On the liquid side of a pump's diaphragm, this part clamps the rubber to the shaft and spreads the load.

Datum: the outer face of the steel inner plate, which is 160 mm across and rests on the shaft's shoulder.
- The shaft's M16 x 2 stud stands 30 mm out of the datum; its thread starts at 4.6 mm.
- The diaphragm has a 29 mm hole. Round it is a bead 6 mm thick and 6 wide; the web beyond is 4.5 mm thick.
- The bead should be squeezed by about 20%, and the stud's preload (12 kN) must not rest on rubber.
- If the pump runs dry in a fault, air at 8.6 bar pushes the diaphragm with 31 kN.
- No liquid may reach the stud.
- Room: 75 mm out from the datum.
- It is fitted and removed with a spanner. Liquids are oily water and light oils.
- 6,000 a year.

Clamp and nut can be one piece, which leaves no leak path at the stud. I gravity die cast it in aluminium A356, then face, drill and tap it on the lathe.

A 28 mm spigot, 4.8 mm long, passes through the diaphragm and bottoms on the inner plate. The preload runs through metal, and the bead goes from 6 to 4.8 mm, a squeeze of 20%.

The disc is 160 mm across, like the plate opposite. It grows from 7 mm at the rim to 21 near the hub, since bending is greatest there. That thickness lets it serve as cast. Its rim is rounded to 2 mm, but the rubber also folds over the corner where the flat face meets the rim's bevel, 152 mm across. The face turns 37° there, and a sharp corner would wear into the diaphragm, so it has a radius of 10 mm, turned as the plate is faced.

The thread is blind: about 24 mm of the stud engages, 1.5 diameters, which suits aluminium. Some 6 mm of metal remains beyond the drilled hole. A 27 mm hexagon, 18 mm high and drafted, takes the spanner.

The part in CadQuery (millimetres):

```python
"""Outer plate. Z points outward along the stud; z = 0 is the disc's face on the rubber, and the datum, where the spigot ends, is at z = -4.8."""

from math import cos, radians, sin, sqrt, tan
import cadquery as cq

PLATE_R = 80
SPIGOT_D = 28
PLATE_THREAD = 30
PLATE_DRILL = 36
OUTER_PLATE, PLATE_HUB, PLATE_HEX = (7, 21), 27, (27, 45)  # thick enough, as cast, to bear a stalled stroke: at its rim, near its hub and at it; flats and height
SPIGOT = 4.8  # the gap between the plates: they close metal on metal, and squeeze only the centre bead
STUD_D = 16


def outline(points):
    """A flat sketch through (u, v) corners; a third number rounds that corner."""
    corners = [p[:2] for p in points]
    sketch = cq.Sketch().polygon(corners + corners[:1])
    for u, v, radius in (p for p in points if len(p) > 2):
        sketch = sketch.reset().vertices(cq.NearestToPointSelector((u, v, 0))).fillet(radius)
    return sketch.reset()


def turned(points):
    """Revolves (radius, height) corners about the Z axis."""
    return cq.Workplane("XZ").placeSketch(outline(points)).revolve(360, (0, 0, 0), (0, 1, 0))


def hex_peg(flats, start, end, taper=0):
    """A hexagonal boss, with a corner up."""
    radius = flats / sqrt(3)
    corners = [(radius * cos(radians(a)), radius * sin(radians(a))) for a in range(30, 390, 60)]
    return cq.Workplane("XY", origin=(0, 0, start)).polyline(corners).close().extrude(end - start, taper=taper)


def outer_plate_casting():
    # The rubber folds over the corner between face and bevel, hence its large radius
    plate = turned([(0, 0), (PLATE_R - 4, 0, 10), (PLATE_R, 3, 2), (PLATE_R - 0.5, OUTER_PLATE[0], 2), (34, OUTER_PLATE[1], 10), (20, PLATE_HUB, 4), (0, PLATE_HUB)])
    return plate.union(hex_peg(PLATE_HEX[0], PLATE_HUB, PLATE_HEX[1], taper=1.1))


spigot = cq.Workplane("XY").circle(SPIGOT_D / 2).extrude(-SPIGOT)  # bottoms on the inner plate
stud_hole = turned([(0, -SPIGOT), (STUD_D / 2, -SPIGOT), (STUD_D / 2, PLATE_THREAD), (7, PLATE_THREAD), (7, PLATE_DRILL), (0, PLATE_DRILL + 7 * tan(radians(20)))])  # M16

result = outer_plate_casting().union(spigot).cut(stud_hole)
```
